- Closes a service hatch in an upright cable duct on a factory robot. Fitters open it to reach the harness.
- Datum: the lower of two M3 threaded holes on the duct's centre line. The upper one is 138 mm above it.
- Hatch opening: 34 mm wide, from 11 to 127 mm above the datum, corners of 8 mm radius.
- Flat seat around it: sunk 2 mm, about 58 mm wide, from 16 mm below the datum to 149 mm above.
- No load but handling. Dry indoor air; the hatch is in plain view.
- 400 a year.

This is a flat cover with two screws, so it's laser-cut from steel sheet and needs no tool of its own.

- At 152 × 48 mm it overlaps the opening by 7 mm at each side and 18 mm at each end. The ends need more, because the screws sit there.
- It stays 4 mm short of the seat's upper end, so it drops in without fitting.
- The 1.21 mm sheet lies below the duct's surface in the 2 mm recess, so no edge sticks out to catch a sleeve.
- The screw holes are 3.4 mm, for M3 with some play. The corners have 6 mm radii.
- Powder coating protects the plain steel and gives it a finished face.

The part in CadQuery (millimetres):

```python
"""Bracket lid. x runs up the duct and z out of it; the lower screw hole, the brief's datum, is at x = 33, and z = 0 lies on the seat."""

import cadquery as cq

CLEAR = {3: 3.4, 4: 4.5, 5: 5.5, 6: 6.6, 8: 9}
THIN = 1.21
X0, X1, HALF_WIDTH, RADIUS = 26, 178, 24, 6
HATCH_SCREWS = [(33, 0), (171, 0)]

result = (
    cq.Workplane("XY")
    .center((X0 + X1) / 2, 0)
    .rect(X1 - X0, 2 * HALF_WIDTH)
    .extrude(THIN)
    .edges("|Z")
    .fillet(RADIUS)
    .cut(
        cq.Workplane("XY")
        .pushPoints(HATCH_SCREWS)
        .circle(CLEAR[3] / 2)
        .extrude(THIN)
    )
)
```
